- Job: close the underside of a small servo, trap its circuit board and hold the lead's rubber strain relief.
- Datum: middle of the base, y toward the cable end, z up. Nothing may stand below z 0.
- The case above ends at z 5.8, 40.8 × 20.1 mm outside, with a recess 0.6 in from the edge and 0.8 deep.
- Four screws enter from below on 15.6 × 36.4: 2 mm shank, 32 long, head 3.8 × 1.66. Their tips must stop short of z 34.2.
- Motor tags hang down to z 1.8 near y −10.7, and the two 0.9 mm wires that run from them toward the board hang to z 1.5.
- Board: 17 wide, underside at z 6.6, held from above at y −0.5 and 13.
- Strain relief in the +y wall, centred at z 4.5: rubber neck 5.0 wide, 3.0 high, to be squeezed by 0.4.
- The servo drops through a 41.3 × 20.6 panel opening.
- Loads: screw clamping and tugs on the lead. Dry indoor use; 200,000 a year.

A shallow tray does all of this and leaves a simple mould without side pulls. It is injection moulded in glass-filled nylon, which bears the screws' clamping.

The floor is 1.2 mm thick, which leaves 0.6 mm under the motor's tags and 0.3 mm under their wires. Screw seats lie at z 1.7 in open corner notches, so the 1.66 mm heads stay just inside the base and the tips stop at z 33.7. A pad 1 mm thick backs each seat where the notch would otherwise cut through the floor.

A 0.8 mm lip locates the case. Four ribs rise to z 6.6 under the board's edges. The cable notch is 5.0 mm wide and open at the top: the strain relief drops in, and the case closes over it. From z 3.2 to the seam is 2.6 mm, which squeezes the 3.0 mm neck by the 0.4 asked.

Bevelled lower edges lead the servo into its panel. The gate's pip is sunk in a dimple, so the base sits flat.

The model, in CadQuery:

```python
"""Bottom cover."""

import math
import cadquery as cq

LENGTH, WIDTH, CORNER = 40.8, 20.1, 1.2
DRAFT, STEEP_DRAFT = 0.6, 2  # long walls; short walls and bosses
WALL = 1.3
LOWER_SEAM = 5.8
SKIRT, LIP_H, LIP_PLAY = 0.6, 0.8, 0.05  # each seam is located by a lip inside a skirt
COVE = 0.4  # round in the inside corners
SCREW_PITCH = (15.6, 36.4)
SCREW_CLEAR = 2.2
COLUMN_R = 2.0
COVER_IN, BEVEL_H, BEVEL_ANGLE = 0.1, 2.3, 25  # the cover stands back at the seam, and its lower edges are bevelled
SEAT_Z, SEAT_R = 1.7, 2.15  # corner notches for the screw heads
DIMPLE_D, DIMPLE_DEPTH, PIP_D = 2, 0.2, 1.1  # the gate's pip, sunk in the middle of the base
FLOOR, SEAT_PAD = 1.2, 1.0
NOTCH_W, NOTCH_H = 5.0, 2.6  # for the strain relief's neck
RIB_T = 0.9
BOARD_W = 17
BOARD_RIBS_Y, BOARD_GRIP = (-0.5, 13), 0.7  # ribs of case and cover pinch its long edges


def level(z):
    return cq.Workplane("XY", origin=(0, 0, z))


def lean(height, angle=DRAFT):
    return height * math.tan(math.radians(angle))


def case_outline(z, inset=0.0):
    outline = (
        cq.Sketch()
        .rect(WIDTH - 2 * inset, LENGTH - 2 * inset)
        .vertices()
        .fillet(max(CORNER - inset, 0.6))
    )
    return level(z).placeSketch(outline)


def corner_blocks(z, radius):
    """Four blocks that run from round each screw out past the case's corners."""
    size = 10
    dx, dy = (pitch + size - 2 * radius for pitch in SCREW_PITCH)
    blocks = (
        cq.Sketch()
        .rarray(dx, dy, 2, 2)
        .rect(size, size)
        .reset()
        .vertices()
        .fillet(radius)
    )
    return level(z).placeSketch(blocks)


def board_ribs(height):
    """Four ribs on the side walls, which reach under the board's long edges."""
    inner, outer = BOARD_W / 2 - BOARD_GRIP, WIDTH / 2 - WALL + 0.3
    spread = 2 * lean(height)  # they are thickest at the floor
    return (
        level(FLOOR)
        .pushPoints([(side * (inner + outer) / 2, y) for side in (-1, 1) for y in BOARD_RIBS_Y])
        .rect(outer - inner + spread, RIB_T + spread)
        .extrude(height, taper=DRAFT)
    )


def cable_notch():
    height = NOTCH_H + LIP_H
    spread = 2 * lean(height)  # it is widest at the top
    return (
        level(LOWER_SEAM + LIP_H)
        .center(0, LENGTH / 2)
        .rect(NOTCH_W + spread, 2 * WALL + 1 + spread)
        .extrude(-height, taper=DRAFT)
    )


lip_top = LOWER_SEAM + LIP_H
inside_h = lip_top - FLOOR

cover = case_outline(LOWER_SEAM, COVER_IN).extrude(BEVEL_H - LOWER_SEAM, taper=DRAFT)

# the bevel's corners are round only above the screw seats, which take them away below
bevel_in = COVER_IN + lean(LOWER_SEAM - BEVEL_H)
seat_in = bevel_in + lean(BEVEL_H - SEAT_Z, BEVEL_ANGLE)
cover = cover.union(case_outline(BEVEL_H, bevel_in).extrude(SEAT_Z - BEVEL_H, taper=BEVEL_ANGLE))
cover = cover.union(
    level(SEAT_Z)
    .rect(WIDTH - 2 * seat_in, LENGTH - 2 * seat_in)
    .extrude(-SEAT_Z, taper=BEVEL_ANGLE)
)

cover = cover.union(case_outline(LOWER_SEAM, SKIRT + LIP_PLAY).extrude(LIP_H, taper=STEEP_DRAFT))
cover = cover.cut(corner_blocks(0, SEAT_R).extrude(SEAT_Z, taper=STEEP_DRAFT))

# the tray's inside runs straight down past the bevel, and leaves a pad over each screw seat
tray = (
    case_outline(lip_top, WALL)
    .extrude(-inside_h, taper=DRAFT)
    .faces("<Z")
    .edges()
    .fillet(COVE)
    .cut(corner_blocks(FLOOR, COLUMN_R + lean(inside_h)).extrude(inside_h, taper=DRAFT))
    .cut(corner_blocks(FLOOR, SEAT_R + SEAT_PAD).extrude(SEAT_Z + SEAT_PAD - FLOOR, taper=STEEP_DRAFT))
    .cut(board_ribs(inside_h))
)
cover = cover.cut(tray)

cover = cover.cut(
    level(SEAT_Z)
    .rarray(*SCREW_PITCH, 2, 2)
    .circle(SCREW_CLEAR / 2)
    .extrude(lip_top - SEAT_Z)
)
cover = cover.cut(cable_notch())
cover = cover.cut(
    cq.Workplane(obj=cq.Solid.makeCone(DIMPLE_D / 2, DIMPLE_D / 2 - DIMPLE_DEPTH / 2, DIMPLE_DEPTH))
)
cover = cover.union(
    cq.Workplane(obj=cq.Solid.makeCone(PIP_D / 2, PIP_D / 2 + DIMPLE_DEPTH / 4, DIMPLE_DEPTH))
)

result = cover
```
